Design the base of a swinging drive head in an excavator cab. The datum is the vertical swing axis.
- Below: a 4.8 mm deck with a side-to-side slot, 6.2 mm wide and 24 mm ahead of the axis. The head slides along it for setting and is then fixed.
- Above: a 12 mm plate with a 32 mm through bore. A bearing, 32 × 20 × 7 mm, lies flush with its top and must be supported from below by its outer ring. Four holes for M4 screws lie on a 44 mm circle, at 45°.
- An angle sensor, 18 mm in diameter, reaches 24.5 mm above its 34 × 20 × 3 mm flange, which has M3 holes at ±13 mm. Its tip stays 1.5 mm below the bearing's underside. Below the flange its body goes on for 6 mm, 14 mm in diameter, and its cable leaves rearward from there.
- Load: 30 N m about the axis, and 320 N fore and aft, 61 mm above the plate's underside.
- 40 a year.

The sensor sets the height. Its flange and the body below it need 10 mm, with 1 mm to spare over the deck, its body above the flange 24.5 mm and the gap 1.5 mm. The bearing's underside lies 5 mm inside the plate, so the foot is 31 mm high.

I mill it from 6061-T6. A 31.9 mm spigot rises those 5 mm and supports the bearing's outer ring, while a shallow recess keeps clear of the inner one. The sensor's bore is cut from above with the spigot, so the two are concentric. Its pocket and cable channel are cut from below.

Two 6 mm dowels, 56 mm apart, run in the deck's slot and take the torque: 30 / 0.056 = 540 N each. Two M6 screws between them clamp the foot. It reaches 33 mm ahead of the axis, only 9 mm past the screws. A forward load of 320 N at 92 mm therefore pulls each screw with about 1.6 kN, which a well-tightened M6 carries.

CAD program (build123d, mm):

```python
"""Foot."""

import math
from build123d import *

Z = Vector(0, 0, 1)
SIDES = (1, -1)  # the driver's left, then the driver's right
PITCH = {3: 0.5, 4: 0.7, 5: 0.8, 6: 1, 8: 1.25, 10: 1, 18: 1}
DRILL_POINT = 140
M3_DEEP = 9
M4_DEEP = 11.5
M6_DEEP = 13
DOWEL_FIT = 0.02  # a dowel's hole is reamed so much under for a press, or over for a slip
HEAD_D = 54
PLATE_T = 12
DOWEL_DEEP = 8
SWING_BEARING = (20, 32, 7)  # 6804
GEAR_PCD = 44
GEAR_SCREWS = [(a * GEAR_PCD / 2 * math.sqrt(0.5), b * GEAR_PCD / 2 * math.sqrt(0.5)) for a in SIDES for b in SIDES]
GEAR_PILOT = PLATE_T - SWING_BEARING[2]
FOOT_W, FOOT_H, FOOT_FRONT, FOOT_SCREWS = 80, 31, 33, [(s * 16, -24) for s in SIDES]
FOOT_DOWEL, FOOT_DOWELS = (6, 12), [(s * 28, FOOT_SCREWS[0][1]) for s in SIDES]  # run in the deck's slot and take the swing torque
SENSOR = 18
SENSOR_SCREW = 13
SENSOR_POCKET, CHANNEL_W, CHANNEL_H = (38, 22, 6.5), 10, 10
FOOT_SPIGOT = SWING_BEARING[1] - 0.1
FOOT_RECESS = (26, 0.4)


def facing(at, along, across=None):
    """A place at a point, with its z along a direction."""
    return Plane(at, x_dir=across, z_dir=along).location


def hole(at, along, d, depth, lead=0, point=False):
    """Cuts a round hole from a face: lead is the chamfer at its mouth, point leaves the drill's cone."""
    r = d / 2
    mouth = [(r + lead, 0), (r, lead)] if lead else [(r, 0)]
    tip = depth + (r / math.tan(math.radians(DRILL_POINT / 2)) if point else 0)
    half = Face(Wire.make_polygon([(a, 0, b) for a, b in [(0, 0), *mouth, (r, depth), (0, tip)]]))
    add(facing(at, along) * Solid.revolve(half, 360, Axis.Z), mode=Mode.SUBTRACT)


def through(at, along, d, length=80):
    """Cuts a round hole both ways from a point."""
    hole(Vector(at) - along * length / 2, along, d, length)


def tapped(at, along, size, depth):
    """Cuts a blind thread, drilled three pitches deeper."""
    hole(at, along, size - PITCH[size], depth + 3 * PITCH[size], point=True)
    hole(at, along, size, depth)


def turned(*profile):
    """Adds a body of revolution about z from (radius, z) corners."""
    add(Solid.revolve(Face(Wire.make_polygon([(r, 0, z) for r, z in profile])), 360, Axis.Z))


with BuildPart() as foot:
    with BuildSketch():
        with Locations((0, (HEAD_D / 2 - FOOT_FRONT) / 2)):
            RectangleRounded(FOOT_W, HEAD_D / 2 + FOOT_FRONT, 6)
    extrude(amount=FOOT_H)
    top = FOOT_H + GEAR_PILOT
    turned((0, 0), (FOOT_SPIGOT / 2, 0), (FOOT_SPIGOT / 2, top), (0, top))  # spigot under the lower bearing
    hole((0, 0, top), -Z, *FOOT_RECESS)
    through((0, 0, 0), Z, SENSOR + 0.1)
    with BuildSketch():  # room for the sensor's flange, and a way for its cable
        RectangleRounded(*SENSOR_POCKET)
        Rectangle(CHANNEL_W, HEAD_D, align=(Align.CENTER, Align.MIN))
    extrude(amount=CHANNEL_H, mode=Mode.SUBTRACT)
    for x, y in GEAR_SCREWS:
        tapped((x, y, FOOT_H), -Z, 4, M4_DEEP)
    for x, y in FOOT_SCREWS:
        tapped((x, y, 0), Z, 6, M6_DEEP)
    for x, y in FOOT_DOWELS:
        hole((x, y, 0), Z, FOOT_DOWEL[0] - DOWEL_FIT, DOWEL_DEEP + 2, point=True)
    for s in SIDES:
        tapped((s * SENSOR_SCREW, 0, CHANNEL_H), Z, 3, M3_DEEP)

result = foot.part
```
